Two planetary stages in line share one fixed internal gear. Please design it.

Both stages: sun of 20 teeth, three planets of 19, module 0.55, pressure angle 25°, planet centres 10.725 mm from the axis. From the motor-side face, the planets run at 1.65 to 9.65 mm and at 19.95 to 29.95 mm. Between them turns a disc 30.4 mm across.

The gear fills the 30.1 mm between two plastic brackets. Each bracket enters it by 3 mm with three lugs at 120°, 4 mm wide, between radii 19.8 and 20.9 mm; the lugs hold the brackets from turning.

Around it is a mild steel casing, 42 mm bore and 1 mm wall, which must take the gear's own torque and the motor's, which arrives through one bracket's lugs: together 2.9 N m, reversing. Grease inside. 100,000 a year.

With equal stages, one set of teeth serves both: 20 + 2 × 19 = 58. The same outline then runs the full 30.1 mm, which suits pressing and sintering, with the teeth formed on the core rod.

Tooth tips are shortened to 0.85 module. That leaves 0.22 mm to the planets' roots and a bore of 30.97 mm, in which the 30.4 mm disc turns with 0.28 mm all round.

The outside is 41.95 mm, so the gear slides into the casing. Three flutes, 0.8 mm deep with a 4 mm radius, run along it. The thin casing is punched into them, and each dent carries 2,900 / (3 × 21) = 46 N.

Three keyways, 4.2 mm wide with their floors at radius 19.7 mm, take the brackets' lugs with 0.1 mm of play on each side and beneath. Keyways of the lugs' own size, 4 mm wide from radius 19.8 mm, would leave none, and a lug moulded a few hundredths too large would jam. Flutes and keyways alternate every 60°, so the wall behind the teeth never falls below 3.06 mm.

The part in FreeCAD (millimetres):

```python
"""Ring gear."""

import math

import FreeCAD as App
import Part
from FreeCAD import Vector

STAKE_R, STAKE_DEPTH = 4, 0.8  # the ball of the staking punch
SLIP = 0.05
FIRST_PIN_L = 16
THRUST_T = 1.5
CASING_BORE = 42
CASING_STAKES = 3
LUGS = 3
KEYWAY_W = 4.2  # the brackets' lugs are 4 wide and start at radius 19.8
KEYWAY_R = 19.7
FLUTE_ANGLE = 180 / LUGS
STATOR_AT = 77
STACK = 50
FRONT_L = 16
MODULE = 0.55
PRESSURE_ANGLE = 25
SUN = 20
PLANET = 19
BACKLASH = 0.08
RING = SUN + 2 * PLANET
FIRST_W, SECOND_W, END_PLAY = 8, 10, 0.15
PIN_SHORT = 0.5  # pressed flush with a carrier's back, the pins end inside their planets
CARRIER_T = FIRST_PIN_L - FIRST_W + PIN_SHORT
RING_AT = STATOR_AT + STACK + FRONT_L
FIRST_AT = RING_AT + THRUST_T + END_PLAY
CARRIER_AT = FIRST_AT + FIRST_W + END_PLAY
SECOND_AT = CARRIER_AT + CARRIER_T + THRUST_T + END_PLAY
OUTPUT_AT = SECOND_AT + SECOND_W + END_PLAY
RING_L = OUTPUT_AT - RING_AT

ORIGIN, AXIS = Vector(0, 0, 0), Vector(0, 0, 1)


def polar(radius, angle):
    return Vector(radius * math.cos(angle), radius * math.sin(angle), 0)


def spline(points):
    curve = Part.BSplineCurve()
    curve.interpolate(points)
    return curve.toShape()


def involute(module, teeth, root, tip, thicker):
    """Teeth between two radii, the first on +x."""
    pitch, pressure = module * teeth / 2, math.radians(PRESSURE_ANGLE)
    foot = root + module / 5
    flank = []
    for radius in (foot + (tip - foot) * step / 5 for step in range(6)):
        roll = math.acos(min(1, pitch * math.cos(pressure) / radius))
        half = (math.pi * module / 2 + thicker) / (2 * pitch) + math.tan(pressure) - pressure - math.tan(roll) + roll
        flank.append((radius, half))
    rise = [polar(radius, -half) for radius, half in flank]
    fall = [polar(radius, half) for radius, half in reversed(flank)]
    next_foot = polar(foot, 2 * math.pi / teeth - flank[0][1])
    tooth = [
        spline(rise),
        Part.Arc(rise[-1], Vector(tip, 0, 0), fall[0]).toShape(),
        spline(fall),
        Part.Arc(fall[-1], polar(root, math.pi / teeth), next_foot).toShape(),
    ]
    edges = [edge.rotated(ORIGIN, AXIS, 360 * i / teeth) for i in range(teeth) for edge in tooth]
    return Part.Face(Part.Wire(edges))


def stakes(diameter, length, count, angle=0):
    """Cylinders along the gear that cut its flutes, one for each of the casing's dents."""
    stake = Part.makeCylinder(STAKE_R, length, Vector(diameter / 2 + STAKE_R - STAKE_DEPTH, 0, 0))
    return [stake.rotated(ORIGIN, AXIS, angle + 360 * i / count) for i in range(count)]


def keyways(length):
    keyway = Part.makeBox(KEYWAY_W, KEYWAY_W, length, Vector(KEYWAY_R, -KEYWAY_W / 2, 0))
    return [keyway.rotated(ORIGIN, AXIS, 360 * i / LUGS) for i in range(LUGS)]


wheel = Part.makeCylinder((CASING_BORE - SLIP) / 2, RING_L)
# Its tips are shortened to clear the planets' roots.
teeth = involute(MODULE, RING, MODULE * (RING / 2 - 0.85), MODULE * (RING / 2 + 1.25), BACKLASH / 2)
wheel = wheel.cut(teeth.extrude(Vector(0, 0, RING_L)))
wheel = wheel.cut(keyways(RING_L) + stakes(CASING_BORE, RING_L, CASING_STAKES, FLUTE_ANGLE))

result = wheel
Part.show(result)
```
